A short shaft takes the drive of a robot's wrist-bend axis from a mitre gear into a reducer. All positions are distances from the mitre gears' common apex, in mm.

- Mitre gear: bore 35, 30.5 to 49.5, keyed, with a 1.5 mm shim pack on either side. It pushes outward, away from the apex.
- Inner bearing, 35 x 55 x 10: 51 to 61.
- Reducer input gear: keyed shank of bore 20 from 66 to 104, then bore 17 up to 128. The reducer's body starts at 65.
- Outer bearing, 15 x 32 x 9: 139 to 148.

Peak torque is 30 N m, at up to 1,755 rpm, in grease. Both gears must be held lengthwise, and the mitre gear's distance must stay adjustable by its shims. The yearly need is 200.

Each neighbour sets a diameter, so the shaft steps down from 35 to 20, 17 and 15 mm, and everything beyond the bearing's collar goes on from the outer end. It is turned from quenched and tempered 42CrMo4 bar.

Behind the inner bearing, which takes the mitre gear's outward push, stands a collar 41 across and 3 long. Gear, shims and bearing are stacked against it and closed by a circlip near the shaft's inner end. A second circlip at 128 holds the input gear against a 30 mm shoulder.

The torque leaves the shaft at the 20 mm seat. With its key seat that section has 30,000 / 1,430 = 21 MPa. The key there is 6 x 6 x 28 and bears about 51 MPa. The 17 mm length beyond only centres the toothed end. On the 35 mm seat a low 8 x 5 x 18 key bears 76 MPa.

The part in build123d (millimetres):

```python
"""Bend input shaft."""

import math
from itertools import pairwise
from typing import NamedTuple
from build123d import *

class Side(NamedTuple):
    """A face of a piece: the way it looks, its coordinate along that way, and its centre in the two other coordinates."""

    way: str
    level: float
    centre: tuple = (0, 0)

    def point(self, spot=(0, 0), out=0):
        place = [c + s for c, s in zip(self.centre, spot)]
        place.insert("xyz".index(self.way[1]), self.level + (out if self.way[0] == "+" else -out))
        return Vector(*place)

    def plane(self, spot=(0, 0), out=0):
        return Plane(self.point(spot, out), x_dir=(0, 1, 0) if self.way[1] == "x" else (1, 0, 0), z_dir=self.point(out=1) - self.point())

    def sunk(self, depth):
        return self._replace(level=self.level - (depth if self.way[0] == "+" else -depth))


class Seat(NamedTuple):
    """A round machined face or bore. A fit is held to H7 and has a lead-in."""

    side: Side
    d: float
    depth: float = 0
    fit: bool = False
    above: float = 8


class Flat(NamedTuple):
    """A machined face or pocket floor, bounded by a belt round circles."""

    side: Side
    circles: list
    above: float = 8


class Groove(NamedTuple):
    """A ring-shaped undercut from the diameter of its mouth to that of its floor, which starts at the side's level."""

    side: Side
    mouth: float
    floor: float
    width: float


class Lead(NamedTuple):
    """A cone that leads onto a boss of diameter d. It starts at the side's level; angle is that to the axis."""

    side: Side
    d: float
    length: float
    angle: float

    def radius(self, depth):
        return self.d / 2 - (self.length - depth) * math.tan(math.radians(self.angle))


class Reducer(NamedTuple):
    """A cycloidal reducer. Its flange seats on z = 0; the carrier's face lies at flange + front, and mouth is a counterbore in it that lets the grease through."""

    flange_d: float
    body_d: float
    carrier_d: float
    flange: float
    nose: float
    front: float
    rear: float
    case_m: int
    case_spots: tuple
    carrier_m: int
    carrier_spots: tuple
    bore: float
    ratio: float
    face_seal: float
    sink: float = 0
    mouth: tuple = ()

    @property
    def face(self):
        return self.flange + self.front


def polar(radius, angle):
    return radius * math.cos(math.radians(angle)), radius * math.sin(math.radians(angle))


def ring(d, count, start=0):
    return tuple(polar(d / 2, start + 360 * k / count) for k in range(count))


def groups(d, count, step):
    """Three groups of holes on a circle, as a reducer's carrier has them between its cranks."""
    return tuple(polar(d / 2, 120 * group + step * (k - (count - 1) / 2)) for group in range(3) for k in range(count))


LEAD_IN = 0.8
PLAY = 0.04
FIRM = 0.02
BEND_REDUCER = Reducer(190, 156, 146, 18, 12, 22, 34, 8, ring(174, 16, 11.25), 12, groups(118, 3, 24), 34, 81, 90, mouth=(66, 6))
LARGE_MITRE_HUB = (30.5, 49.5)
LARGE_SHIM = 1.5
TUBE_KEY = (8, 5, 18)
INPUT_KEY = (6, 6, 28)
BEARINGS = {
    6824: (120, 150, 16), 6813: (65, 85, 10), 6010: (50, 80, 16), 6007: (35, 62, 14), 16007: (35, 62, 9), 6907: (35, 55, 10), 6204: (20, 47, 14), 6803: (17, 26, 5),
    6202: (15, 35, 11), 6002: (15, 32, 9), 6901: (12, 24, 6)}
WRIST_SEAT_Y = -99
BEND_TUBE = (38, 24, 24, 898)
BEND_INPUT_Z, BEND_INPUT_BORES = (66, 104, 114, 128), (20, 17)  # the reducer's input gear: start and end of its keyed shank and of its teeth, and their bores
INPUT_DISC_Z = (46, 51, 63)


def level(z):
    return Plane.XY.offset(z)


def side_view(y):
    """Sketches in x and z; the normal points to -y."""
    return Plane.XZ.offset(-y)


def end_view(x):
    """Sketches in y and z."""
    return Plane.YZ.offset(x)


def belt_arcs(circles, grow=0):
    """A belt laid anticlockwise round circles (u, v, r), hollow where r is negative: each arc's start, middle, end and radius."""
    circles = [(u, v, r + grow) for u, v, r in circles]
    normals = [math.degrees(math.atan2(b[1] - a[1], b[0] - a[0]) - math.acos((a[2] - b[2]) / math.dist(a[:2], b[:2]))) for a, b in pairwise(circles + circles[:1])]
    arcs = []
    for (u, v, r), before, after in zip(circles, normals[-1:] + normals, normals):
        sweep = (after - before) % 360 if r >= 0 else -((before - after) % 360)
        arcs.append((*[(u + polar(r, before + part * sweep)[0], v + polar(r, before + part * sweep)[1]) for part in (0, 0.5, 1)], r))
    return arcs


def belt(plane, circles, grow=0):
    arcs, edges = belt_arcs(circles, grow), []
    for (start, middle, end, _), following in pairwise(arcs + arcs[:1]):
        if math.dist(start, end) > 1e-4:
            edges.append(Edge.make_three_point_arc(start, middle, end))
        if math.dist(end, following[0]) > 1e-4:
            edges.append(Edge.make_line(end, following[0]))
    return plane * Face(Wire(edges))


def rounded(points):
    """The circles of a polygon whose corners (u, v, r) are rounded."""
    if sum(a[0] * b[1] - a[1] * b[0] for a, b in pairwise(points + points[:1])) < 0:
        points = points[::-1]
    circles = []
    for before, (u, v, *r), after in zip(points[-1:] + points, points, points[1:] + points[:1]):
        a, b = ((Vector(*p[:2]) - Vector(u, v)).normalized() for p in (before, after))
        radius = r[0] if r else 0
        centre = Vector(u, v) + (a + b) * (radius / abs(a.cross(b).Z) if radius else 0)
        circles.append((centre.X, centre.Y, math.copysign(radius, b.cross(a).Z)))
    return circles


def chamfered(points):
    """The points of a polygon whose corners (r, z, c) are chamfered."""
    result = []
    for before, (u, v, *c), after in zip(points[-1:] + points, points, points[1:] + points[:1]):
        for other in (before, after) if c else ():
            part = c[0] / math.dist((u, v), other[:2])
            result.append((u + (other[0] - u) * part, v + (other[1] - v) * part))
        result += [] if c else [(u, v)]
    return result


def spin(profile, plane=Plane.XY, mode=Mode.ADD):
    """Revolves a half section (r, z, corner radius) about the plane's normal."""
    section = Plane(plane.origin, x_dir=plane.x_dir, z_dir=-plane.y_dir)
    return revolve(belt(section, rounded(profile)), Axis(plane.origin, plane.z_dir), mode=mode)


def turn(profile, plane=Plane.XY, mode=Mode.ADD):
    """Revolves a half section (r, z, chamfer) about the plane's normal."""
    spin(chamfered(profile), plane, mode)


def pilot_hole(holes):
    """Diameter and depth of what is drilled before tap or reamer."""
    if holes.kind == "tapped":
        return round(holes.d - holes.pitch + 0.001, 1), holes.depth + 3 * holes.pitch
    return (holes.d - 0.2, holes.depth + (0.5 if holes.point else 1.5)) if holes.kind == "reamed" else (holes.d, holes.depth)


def flat_plane(side):
    """The sketch plane of a side, in the piece's own two coordinates."""
    plane = {"x": end_view, "y": side_view, "z": level}[side.way[1]](side.level)
    return Plane(side.point(), x_dir=plane.x_dir, z_dir=plane.z_dir)


def cutters(feature):
    """What a seat, a flat, a groove, a lead or a pattern of holes takes away."""
    side, r = feature.side, getattr(feature, "d", 0) / 2
    if isinstance(feature, Flat):
        return [extrude(belt(flat_plane(side), feature.circles), feature.above, dir=side.plane().z_dir, mode=Mode.PRIVATE)]
    if isinstance(feature, Groove):
        inner, outer = sorted((feature.floor / 2, feature.mouth / 2 + math.copysign(1, feature.mouth - feature.floor)))
        return [spin([(inner, 0), (outer, 0), (outer, -feature.width), (inner, -feature.width)], side.plane(), Mode.PRIVATE)]
    if isinstance(feature, Lead):
        return [spin([(feature.radius(0), 0), (r + 1, 0), (feature.radius(feature.length + 0.5), -feature.length - 0.5)], side.plane(), Mode.PRIVATE)]
    if isinstance(feature, Seat):
        mouth = [(r, -LEAD_IN), (r + LEAD_IN, 0), (0, 0)] if feature.fit else [(r, feature.above), (0, feature.above)]
        return [spin([(0, -feature.depth), (r, -feature.depth), *mouth], side.plane(), Mode.PRIVATE)]
    steps = [(0, -0.5), *sorted({pilot_hole(feature), (feature.d, feature.depth), *([feature.sink] if feature.sink else [])}, reverse=True)]
    wall = [(d / 2, -z) for (_, start), (d, end) in pairwise(steps) for z in (start, end)]
    hole = spin([(0, wall[0][1]), *wall, (0, wall[-1][1] - feature.point)], mode=Mode.PRIVATE)
    return [place * hole for place in feature.places()]


def machine(*features):
    """Cuts the features into the part that is being built."""
    if features:
        add([cutter for feature in features for cutter in cutters(feature)], mode=Mode.SUBTRACT)


def slip(d):
    """The radius of a shaft that slides into a bore of this size."""
    return (d - PLAY) / 2


def journal(d):
    """The radius of a shaft under a bearing's inner ring, about k5."""
    return (d + (FIRM if d > 40 else FIRM / 2)) / 2


def key_depths(key):
    """Depth of the seat in the shaft and of the way in the hub."""
    return key[1] * 0.55, key[1] * 0.45 + 0.2


class Turned(NamedTuple):
    """A half section; circlip grooves as (z, width, floor diameter); key seats on +x as (key, z, shaft diameter); holes."""

    profile: list
    grooves: list = []
    keys: list = []
    holes: list = []


CIRCLIPS = {14: (13.4, 1), 15: (14.3, 1), 17: (16.2, 1), 35: (33, 1.5), 50: (47, 2)}  # DIN 471: groove and thickness by shaft


def clip_groove(d, z):
    return z, CIRCLIPS[d][1] + 0.1, CIRCLIPS[d][0]


LARGE_KEY_Z = sum(LARGE_MITRE_HUB) / 2
LARGE_CLIP_Z = LARGE_MITRE_HUB[0] - LARGE_SHIM - CIRCLIPS[35][1]
INPUT_COLLAR = INPUT_DISC_Z[1] + BEARINGS[6907][2]
BEND_PILOT_Z = BEND_REDUCER.face - WRIST_SEAT_Y
BEND_INPUT_SHAFT = Turned([
    (0, BEND_TUBE[2]), (slip(35), BEND_TUBE[2], 1), (slip(35), INPUT_DISC_Z[1] - 1), (journal(35), INPUT_DISC_Z[1]), (journal(35), INPUT_COLLAR), (20.5, INPUT_COLLAR), (20.5, INPUT_COLLAR + 3),
    (15, INPUT_COLLAR + 3), (15, BEND_INPUT_Z[0]), (slip(BEND_INPUT_BORES[0]), BEND_INPUT_Z[0]), (slip(BEND_INPUT_BORES[0]), BEND_INPUT_Z[1] - 1, 0.5), (slip(BEND_INPUT_BORES[1]), BEND_INPUT_Z[1] - 1), (slip(BEND_INPUT_BORES[1]), BEND_PILOT_Z), (journal(15), BEND_PILOT_Z),
    (journal(15), BEND_PILOT_Z + BEARINGS[6002][2], 0.5), (0, BEND_PILOT_Z + BEARINGS[6002][2])],
    [clip_groove(35, LARGE_CLIP_Z - 0.1), clip_groove(BEND_INPUT_BORES[1], BEND_INPUT_Z[3])], [(TUBE_KEY, LARGE_KEY_Z, 35), (INPUT_KEY, sum(BEND_INPUT_Z[:2]) / 2, BEND_INPUT_BORES[0])])
piece = BEND_INPUT_SHAFT

with BuildPart() as part:
    turn(piece.profile)
    for z, width, floor in piece.grooves:
        turn([(floor / 2, z), (floor, z), (floor, z + width), (floor / 2, z + width)], mode=Mode.SUBTRACT)
    for key, z, d in piece.keys:
        with BuildSketch(end_view(d / 2 - key_depths(key)[0])):
            with Locations((0, z)):
                SlotOverall(key[2], key[0], rotation=90)
        extrude(amount=key[1], mode=Mode.SUBTRACT)
    machine(*piece.holes)

result = part.part
```
